A double-acting air cylinder lifts the main valve of a vacuum station. This is its middle part, between two end caps. Sizes in mm.

- Caps: 75 square, drawn together by four M8 screws on a square of 56.5, which pass this part. Each cap has a spigot 62.8 across and 2 long, and round it an O-ring of 65 x 1.5 in its face.
- Piston: 62.6 across and 16 thick, with an O-ring of 57 x 3.5, a guide band and a magnet in its rim. It travels 60 in about a second, up to the upper cap's spigot. At the bottom it must stay 3 clear of the lower spigot, because the valve's disc has to reach its seat first.
- Two reed switches, 4.8 square and 22 long, sense the magnet from outside and are set along the stroke.
- Air at 0.4 to 0.7 MPa.
- 30 a year.

The length follows from what lies inside: two spigots of 2 mm, 3 mm of clearance, a piston of 16 mm and a stroke of 60 mm make 83 mm.

I saw it from aluminium profile tube, 75 mm square, which already has the screw holes and the switches' grooves along it. What remains is to face the ends and fine-bore it to 63 mm. The bore stays bare aluminium; how it wears under seal and guide band is to be tested. Aluminium also lets the magnet's field through to the switches; plain steel would shield them.

Four grooves, two in front and two behind, let each switch slide to its place. They are 5 mm wide, because at 4.8 mm they would be no wider than the switches, which leaves no play. Their depth is 4.8 mm, so that the switches lie flush.

The wall is thinnest beside the 9 mm screw holes: almost 4 mm along the bore, and 3.26 mm at the tapered mouths. At 0.7 MPa the hoop stress at the mouths is about 0.7 x 32.2 / 3.26 = 6.9 MPa. The caps' O-rings seal on the ends of this same wall, inside the screws.

Both mouths of the bore are tapered over 1.2 mm at 30°, for the piston's seal to enter uncut. The seal stands 57 + 2 x 3.5 = 64 mm across. Tapers of 1 mm at 20° would open to only 63.7 mm, and the seal would meet the edge. These open to 64.4 mm, still inside the caps' O-rings, and leave each spigot 0.8 mm of full bore to sit in.

CAD program (OpenSCAD, mm):

```openscad
// Cylinder barrel. z is measured up from the axis of the valve's side port, so the barrel stands from 141 to 224.

$fn = 192;

CYL_SQUARE = 75;
CYL_CORNER = 6;
CYL_BORE = 63;
CYL_TIES = 56.5;
BARREL_Z = [141, 224];
TRACK_X = 17;
TRACK = 4.8;  // deep, as the switches are square
TRACK_W = 5;  // wide, for the switches to slide
CLEAR_M8 = 9;
LEAD = 1.2;  // opens the mouths to 64.4, for a seal 64 across
LEAD_ANGLE = 30;
eps = 0.01;

function about(size, middle = 0) = [middle - size / 2, middle + size / 2];

function corners(long, wide) = [for (x = about(long), y = about(wide)) [x, y]];

module cylinder_section() {
    difference() {
        offset(r = CYL_CORNER)
            square(CYL_SQUARE - 2 * CYL_CORNER, center = true);
        for (p = corners(CYL_TIES, CYL_TIES))
            translate(p) circle(d = CLEAR_M8);
    }
}

// Sensor tracks, open to the front and back faces
module tracks() {
    for (x = about(2 * TRACK_X), side = [0, 1])
        mirror([0, side])
            translate([x - TRACK_W / 2, CYL_SQUARE / 2 - TRACK])
                square([TRACK_W, TRACK + eps]);
}

// The bore, with a taper in each mouth for a seal to pass
module bore(d, z0, z1) {
    r = d / 2;
    mouth = r + LEAD * tan(LEAD_ANGLE);
    rotate_extrude()
        polygon([
            [0, z0 - eps],
            [mouth, z0 - eps],
            [mouth, z0],
            [r, z0 + LEAD],
            [r, z1 - LEAD],
            [mouth, z1],
            [mouth, z1 + eps],
            [0, z1 + eps]
        ]);
}

module barrel() {
    difference() {
        translate([0, 0, BARREL_Z[0]])
            linear_extrude(BARREL_Z[1] - BARREL_Z[0])
                difference() {
                    cylinder_section();
                    tracks();
                }
        bore(CYL_BORE, BARREL_Z[0], BARREL_Z[1]);
    }
}

barrel();
```
